- Carries the light of two backplane LEDs forward to two indicator legs, along the left side of a drive carrier. The two signals must not mix.
- Datum: drive's middle (x), face of the carrier's front wall, 9.4 behind the bezel's front (y, rearward), bezel's underside (z, upward).
- LEDs: x -36.4, y 104.1, z 4.35 and 8.75.
- Legs end at y 1.7, x -36.55 to -35.15, each 1.5 high, at z 4.2 and 12.6.
- Room: x -37.0 (a steel rail 0.8 thick) to -35.15; z 2.3 to 8.3 between y 12 and 91. The rail's bends have a 0.8 inside radius, so its web is flat only from z 3.1 to 7.9. The roof climbs to z 12.3 at y 97. At the front it rounds upward on a 4.9 radius about y 11.5, z 13.3.
- Behind y 98.3 the rail is cut away below z 10.5.
- The rail has 1.5 holes, countersunk to 2.3 outside, at y 16 and 57, z 5.5.
- No load but handling. 500,000 a year.

Two separate guides would keep the signals apart but double the handling. I mould both as one piece in clear PC, with a 1.3 slot between them and only three bridges, each 1.4 long, so that little light finds a way across.

The guides are 1.7 thick, which leaves them free of the drive. A sharp bottom edge on the lower guide would cut 0.05 into the rail's lower bend, so that edge has a 0.4 chamfer from y 9 back to the thick rear end. Bends are rounded at 4 to 6 mm where the upper guide climbs to its leg, because a sharp corner would let light out. At the rear both ends grow to 3.1 high and use the cut-away rail to reach 2.3 thick, with a shallow cup facing each LED. At the front the tips narrow to 1.25 × 1.4, inside the legs' 1.4 × 1.5, and stop 0.2 short of them.

Two 1.3 pegs on the bridges are heat-staked into the rail's countersinks, so their heads stay flush. The tool is polished and gated at the middle bridge, away from the ends.

CAD program (CadQuery, mm):

```python
"""Light pipe. Two guides, apart from end to end but for three short bridges."""

import cadquery as cq

HEIGHT = 16.8
MID = HEIGHT / 2
PLAY = 0.2
SLIP = 0.1
SHEET = 0.8
RAIL_END = 102.5
RAIL_OUT = -37.8
HEAD_NOTCH = (98.3, 10.5)
PEG_YS, PEG_Z, PEG_HOLE, PEG_SINK = (16, 57), 5.5, 1.5, 2.3
LIGHT_ZS = (MID - 4.2, MID + 4.2)
PIPE_END, PIPE_HEAD, CUP_R, CUP_DEEP = RAIL_END + 0.6, 0.6, 2, 0.5
PIPE_THICK, PIPE_ZS, PIPE_SPLIT = 1.7, (2.8, 7.9), 1.3
PIPE_CHAMFER = 0.4  # clears the 0.8 inside radius of the rail's lower bend
BRIDGE_YS, BRIDGE = (*PEG_YS, 86), 1.4  # too short for light to cross from guide to guide
TIP_LEFT, TIP_Y, TIP_HIGH, TIP_TAPER = -36.55, 1.9, 1.4, 10


def about(middle, size):
    return middle - size / 2, middle + size / 2


def outline(corners):
    """Sketches a face from its corners (u, v), or (u, v, radius) where one is rounded."""
    points = [c[:2] for c in corners]
    sketch = cq.Sketch().polygon([*points, points[0]])
    for u, v, r in (c for c in corners if len(c) == 3):
        sketch = sketch.reset().vertices(cq.selectors.NearestToPointSelector((u, v, 0))).fillet(r)
    return sketch.reset()


staked = True

side = cq.Plane(origin=(RAIL_OUT + SHEET, 0, 0), xDir=(0, 1, 0), normal=(1, 0, 0))
(low, high), slot = PIPE_ZS, about(PEG_Z, PIPE_SPLIT)
head_y, head_top = HEAD_NOTCH[0] + PLAY, HEAD_NOTCH[1] - PLAY
(a0, a1), (b0, b1), gap = *[about(z, TIP_HIGH) for z in LIGHT_ZS], about((low + head_top) / 2, PIPE_SPLIT)
heads = (low, gap[0]), (gap[1], head_top)
peg, head, deep = (PEG_HOLE - PLAY) / 2, (PEG_SINK - SLIP) / 2, (PEG_SINK - PEG_HOLE) / 2
pegs = [(y, PEG_Z) for y in PEG_YS]

lower = outline([(TIP_Y, a0), (14, low), (PIPE_END, low), (PIPE_END, gap[0]), (head_y, gap[0]), (92, slot[0]), (14, slot[0]), (TIP_Y, a1)])
upper = outline([(TIP_Y, b0), (4, b0, 4), (8.3, slot[1], 6), (92, slot[1]), (head_y, gap[1]), (PIPE_END, gap[1]), (PIPE_END, head_top),
                 (97.3, head_top, 4), (91.5, high, 6), (8.9, high, 4.5), (4.7, b1, 5.4), (TIP_Y, b1)])
bridges = cq.Workplane(side).pushPoints([(y, PEG_Z) for y in BRIDGE_YS]).rect(BRIDGE, PIPE_SPLIT).extrude(PIPE_THICK)
pipe = (
    cq.Workplane(side).placeSketch(lower).extrude(PIPE_THICK)
    .union(bridges)
    .union(cq.Workplane(side).placeSketch(upper).extrude(PIPE_THICK))
)

# the tips taper to face the indicator's legs
pipe = pipe.cut(
    cq.Workplane("XY")
    .polyline([(RAIL_OUT + SHEET, TIP_Y), (TIP_LEFT, TIP_Y), (RAIL_OUT + SHEET, TIP_Y + TIP_TAPER)])
    .close()
    .extrude(HEIGHT)
)

# the lower guide's edge is chamfered along the rail's bend, as far as the thick rear end
pipe = pipe.cut(
    cq.Workplane("XZ")
    .polyline([(RAIL_OUT + SHEET, low), (RAIL_OUT + SHEET + PIPE_CHAMFER, low), (RAIL_OUT + SHEET, low + PIPE_CHAMFER)])
    .close()
    .extrude(-head_y)
)

pipe = pipe.union(
    cq.Workplane(side)
    .pushPoints([((head_y + PIPE_END) / 2, sum(zs) / 2) for zs in heads])
    .rect(PIPE_END - head_y, gap[0] - low)
    .extrude(-PIPE_HEAD)
)

# a cup for each of the backplane's LEDs
pipe = pipe.cut(
    cq.Workplane(side)
    .pushPoints([(PIPE_END + CUP_R - CUP_DEEP, sum(zs) / 2) for zs in heads])
    .circle(CUP_R)
    .extrude(PIPE_THICK, both=True)
)

# pegs, heat-staked into the rail's countersinks
peg_long = SHEET + (0 if staked else deep * (head ** 2 + head * peg - 2 * peg ** 2) / 3 / peg ** 2)
pipe = pipe.union(cq.Workplane(side).pushPoints(pegs).circle(peg).extrude(-peg_long))
if staked:
    pipe = pipe.union(
        cq.Workplane("YZ", origin=(RAIL_OUT, 0, 0)).pushPoints(pegs).circle(head).extrude(deep, taper=45)
    )

result = pipe
```
